The right rear corner of a tracked mower needs a panel that closes the bay, lets air through and carries the rear edge of a removable hood.

Datum: x from the machine's middle, y forward from the panel's rear face, z from the ground.

- The hood, 2 mm sheet, lies on the panel. Its underside runs through (x, z) = (205, 623), (318, 623), (409, 572), (401, 378), and it begins at y = 8.
- Hood screws, M8: one on top at x = 275, y = 22; one on the slope, 62 mm down from its upper edge, at y = 28.
- A post with its outer face at x = 218 reaches back to y = -32. It has an M8 thread at y = -17, z = 468.
- The bay's floor is a 3 mm shelf with its top at z = 380. It ends 1 mm ahead of the panel.
- At least 100 cm² of open area, no gap wider than 6 mm.
- Rental knocks; 150 a year.

A hood edge needs something to lie on, so the panel's outline follows the hood and has three flanges turned forward, 45 mm deep, under its top, slope and skirt. A fourth flange turns back along the post and takes the M8 screw in a 9 mm hole. One laser-cut blank gives all four folds.

The sheet is 3 mm S235. It takes knocks better than the hood's 2 mm, but is too thin to tap M8, so the two hood screws get weld nuts in 10.5 mm holes.

For air there are 22 slots, 5 mm wide at 11 mm pitch. Their lengths grow from 68 to 149 mm and fall again to 59, so that their outer ends form a point. Together they are about 2,300 mm long and open 114 cm². The two lowest lie under the shelf and the third from below is half hidden by its edge, so the bay itself gets 105 cm², which is still enough. The 6 mm bars between them are held at both ends.

The flanges stop short of each other at the corners, so each folds on its own. The notches between them have to keep the 6 mm limit on gaps too. With every end 1.5 mm short of its corner, a 7 mm rod passes at the top beside the post, and a 6.4 mm rod between slope and skirt. So the ends stand 1 mm from their corners, which leaves 5.8 mm between slope and skirt. Beside the post the top flange runs 1 mm past the face, to x = 223, which leaves 5 mm, even for a rod held aslant behind the hood's edge. The fourth flange ends 2 mm below it, so the two don't meet.

The model, in CadQuery:

```python
"""Right corner panel."""

from math import sqrt
import cadquery as cq

SKIN = 2
PANEL = 3
PLATE = 4
POST = 10
CLEAR = {3: 3.4, 4: 4.5, 5: 5.5, 6: 6.6, 8: 9, 10: 11, 12: 13.5, 16: 17.5}  # clearance holes
NUT_HOLE = {4: 6, 6: 8, 8: 10.5, 10: 12.5}  # for the pilots of weld nuts
HULL_IN = 204  # half the room between the side plates
HULL_OUT = HULL_IN + PLATE
POST_OUT = HULL_OUT + POST
TOP_Z = 625
POST_REAR_Y, POST_SCREW = -32, (-17, 468)
HOOD_LINE = [(205, TOP_Z), (319, TOP_Z), (411, 573), (403, 378)]  # inner edge, crease, shoulder, hem
HOOD_SCREW_X, HOOD_SCREW_Y = (275, 266), (22, 928)  # on top: rear, front
SHOULDER_SCREW_S, SHOULDER_SCREW_Y = 62, (28, 926)  # s runs down the shoulder from the crease
CORNER_FLANGE, CORNER_LOW_Z = 45, 306
LOUVRE_X, LOUVRE_TOP_Z, LOUVRE_PITCH, LOUVRE_W, LOUVRES, LONGEST = 236, 589, 11, 5, 22, 11
LOUVRE_ENDS = (304, 385, 295)  # outer ends of the top, the longest and the lowest slot
Y = (0, 1, 0)
LEFT = (-1, 0, 0)
BACK = (0, -1, 0)


def beside(points, by):
    """The polyline that runs at a distance to the left of the given one."""
    p = [cq.Vector(*q) for q in points]
    left = [cq.Vector(a.y - b.y, b.x - a.x).normalized() for a, b in zip(p, p[1:])]
    moved = [q + (m + n) * (by / (1 + m.dot(n))) for q, m, n in zip(p, left[:1] + left, left + left[-1:])]
    return [(q.x, q.y) for q in moved]


def flange(a, b, out, up, height, t):
    """A square fold along the sheet's edge from a to b, both on the face that becomes the outside of the bend."""
    a, b, out, up = cq.Vector(a), cq.Vector(b), cq.Vector(out), cq.Vector(up)
    normal = out.cross(up)
    reach = 2 * t  # outer radius of the bend; the inner one is t
    c = sqrt(0.5)
    return (
        cq.Workplane(cq.Plane(a, out, normal))
        .moveTo(0, 0)
        .threePointArc((reach * c, reach - reach * c), (reach, reach))
        .lineTo(reach, height)
        .lineTo(t, height)
        .lineTo(t, reach)
        .threePointArc((t * c, reach - t * c), (0, t))
        .close()
        .extrude((b - a).dot(normal))
    )


def corner_blank(inner_x, low_z, top_start=1):
    """A corner panel's face at y = 0, with the three flanges ahead of it on which the side hood lies; the top one starts this far from the face's inner edge."""
    inset = SKIN + 2 * PANEL
    line = [(inner_x, TOP_Z - inset), *beside(HOOD_LINE, -inset)[1:]]
    panel = cq.Workplane("XZ").polyline([(inner_x, low_z), *line[::-1]]).close().extrude(-PANEL)
    for k, ((x0, z0), (x1, z1)) in enumerate(zip(line, line[1:])):
        a, b = cq.Vector(x0, 0, z0), cq.Vector(x1, 0, z1)
        way = (b - a).normalized()
        start = a + way * (1 if k else top_start)
        panel = panel.union(flange(start, b - way, (-way.z, 0, way.x), Y, CORNER_FLANGE, PANEL))
    return panel


def make_right_corner_panel():
    inner = POST_OUT + 2 * PANEL
    panel = corner_blank(inner, CORNER_LOW_Z, -1)  # past the face, to leave a gap of 5 beside the post
    panel = panel.union(
        flange((inner, PANEL, CORNER_LOW_Z + 4), (inner, PANEL, TOP_Z - 10), LEFT, BACK, PANEL - POST_REAR_Y - 2, PANEL)
    )
    panel = panel.cut(
        cq.Workplane("YZ", origin=(POST_OUT, 0, 0)).center(*POST_SCREW).circle(CLEAR[8] / 2).extrude(PANEL)
    )

    (x0, z0), (x1, z1) = HOOD_LINE[1:3]
    top = cq.Plane((0, 0, TOP_Z))
    shoulder = cq.Plane((x0, 0, z0), (x1 - x0, 0, z1 - z0), (z0 - z1, 0, x1 - x0))
    for plane, x, y in (
        (top, HOOD_SCREW_X[0], HOOD_SCREW_Y[0]),
        (shoulder, SHOULDER_SCREW_S, SHOULDER_SCREW_Y[0]),
    ):
        panel = panel.cut(cq.Workplane(plane).moveTo(x, y).circle(NUT_HOLE[8] / 2).extrude(-(SKIN + PANEL)))

    louvres = cq.Workplane("XZ")
    for k in range(LOUVRES):
        end, run = (LOUVRE_ENDS[0], LONGEST) if k < LONGEST else (LOUVRE_ENDS[2], LOUVRES - 1 - LONGEST)
        length = LOUVRE_ENDS[1] - LOUVRE_X - round((LOUVRE_ENDS[1] - end) * abs(k - LONGEST) / run)
        louvres = louvres.moveTo(LOUVRE_X + length / 2, LOUVRE_TOP_Z - k * LOUVRE_PITCH).slot2D(length, LOUVRE_W)
    return panel.cut(louvres.extrude(-PANEL))


result = make_right_corner_panel()
```
